- Design the holder for two limit switches that end a sheet lifter's tilt.
- Datum: the hinge axis. The tilting beam's top lies 70 mm below it, and the bracket stands on that. The beam is 60 mm wide with 6 mm corner radii, so its top is flat over 48 mm.
- The switches have M12 x 1 barrels parallel to the hinge axis, at its height, one 45 mm in front and one 45 mm behind. Each is held by two nuts, 18 mm across flats.
- A fixed vane passes 2 mm in front of their faces.
- Each switching point must adjust by about 1° either way. Mechanical stops lie 1.5° beyond one limit, and no setting may reach them.
- Loads: the switches' own weight, 25 g each, and the pull of their leads.
- 300 a year, painted with the beam.

Both switches lie in one plane square to the hinge, so a single flat T does the job, laser cut from 5 mm S235 with no bends. Its foot is 40 mm wide, which leaves 4 mm of the beam's flat on each side for the weld.

The head is 118 x 29.5 mm, enough for both nuts to seat fully. Each switch passes through an upright slot, 12.5 mm wide, with the centres of its ends 1.5 mm apart. That gives 0.75 mm of travel up or down, which on a 45 mm radius shifts the switching point by about 1°. That is enough for setting. The slot's 0.25 mm of clearance can add 0.3°, so the extreme setting is 1.3° at most, 0.2° short of the nearer stop. With the centres 2 mm apart it would lie 0.1° past that stop, which the brief forbids, and a check at assembly wouldn't prevent a wrong setting later.

The gap to the vane is set by the nuts along the barrel. Loads are tiny; the thickness is for stiffness and for a weld that doesn't warp the plate.

The part in build123d (millimetres):

```python
"""Switch bracket. x toward the sheet and y up, from the hinge; its foot stands on the beam."""

from build123d import *

SIDES = (-1, 1)
BEAM = 60
LEVER = 100  # the hinge lies so far above the middle of the beam
SENSOR_R = 45
SENSOR_HOLE = 12.5
FLAG_T = 5
FLAG_FOOT = 40
FLAG_R = 14
SENSOR_SLOT = 1.5  # between the centres of the slot's ends; at 1.9 or more, a switch could be set past the nearer stop

foot = BEAM / 2 - LEVER
with BuildPart() as bracket:
    with BuildSketch():
        RectangleRounded(2 * (SENSOR_R + FLAG_R), 2 * FLAG_R + SENSOR_SLOT, FLAG_R - 2)
        Rectangle(FLAG_FOOT, -foot, align=(Align.CENTER, Align.MAX))
        with Locations(*[(s * SENSOR_R, 0) for s in SIDES]):
            SlotCenterToCenter(SENSOR_SLOT, SENSOR_HOLE, rotation=90, mode=Mode.SUBTRACT)
    extrude(amount=FLAG_T)

result = bracket.part
```
